- Upper anchor for a tension spring that carries part of a floating print head. The operator shifts it by hand along an upright slot, then clamps it.
- Plate: 3 mm thick, slot 9 mm wide. Distances run forward from the plate's front face.
- Behind the plate a flanged bush runs in the slot, and an M3 screw comes forward from it through the anchor to a knurled nut, 12 mm in diameter.
- Spring: 0.5 mm wire with an open hook, pulling mainly downward 5.5 mm in front of the plate.
- Load: up to 5 N along the slot; the clamp is finger-tight, say 100 N.
- Damp room, adjusted often.
- 600 a year, two in each printer.

What matters here is a good grip on the plate and a neck that the hook can't leave. Both are round shapes about one screw, so the part is turned from free-cutting brass bar, which doesn't rust and slides without galling on a steel plate.

The flange is 12 mm in diameter and 2 mm thick, and covers the 9 mm slot by 1.5 mm on each side. At 100 N of clamping and a friction of 0.2, even one face holds 20 N against the 5 N load.

The neck is 5 mm in diameter and runs from 2 to 7.5 mm, so the hook has its place at 5.5 mm. A 7 mm collar ends the part at 9 mm; it keeps the hook on the neck and gives the knurled nut a seat.

The 3.2 mm bore leaves a wall of 0.9 mm at the neck: 100 / 11.6 mm² = 9 MPa. One chucking finishes it, parting included.

The model, in build123d:

```python
"""Spring post. The knurled nut draws it against the plate; the spring hangs on its neck."""

from build123d import *

SLEEVE_BORE = 3.2
POST_LENGTH = 9
POST_NECK = 5
POST_FLANGE = 2
POST_COLLAR = (7, 1.5)
ANCHOR_FLANGE = 12
CUT = Mode.SUBTRACT
STANDING = (Align.CENTER, Align.CENTER, Align.MIN)


def disc(d, zs, mode=Mode.ADD):
    with Locations((0, 0, min(zs))):
        Cylinder(d / 2, abs(zs[1] - zs[0]), align=STANDING, mode=mode)


with BuildPart() as spring_post:
    disc(ANCHOR_FLANGE, (0, POST_FLANGE))
    disc(POST_NECK, (0, POST_LENGTH))
    disc(POST_COLLAR[0], (POST_LENGTH - POST_COLLAR[1], POST_LENGTH))
    disc(SLEEVE_BORE, (0, POST_LENGTH), CUT)

result = spring_post.part
```
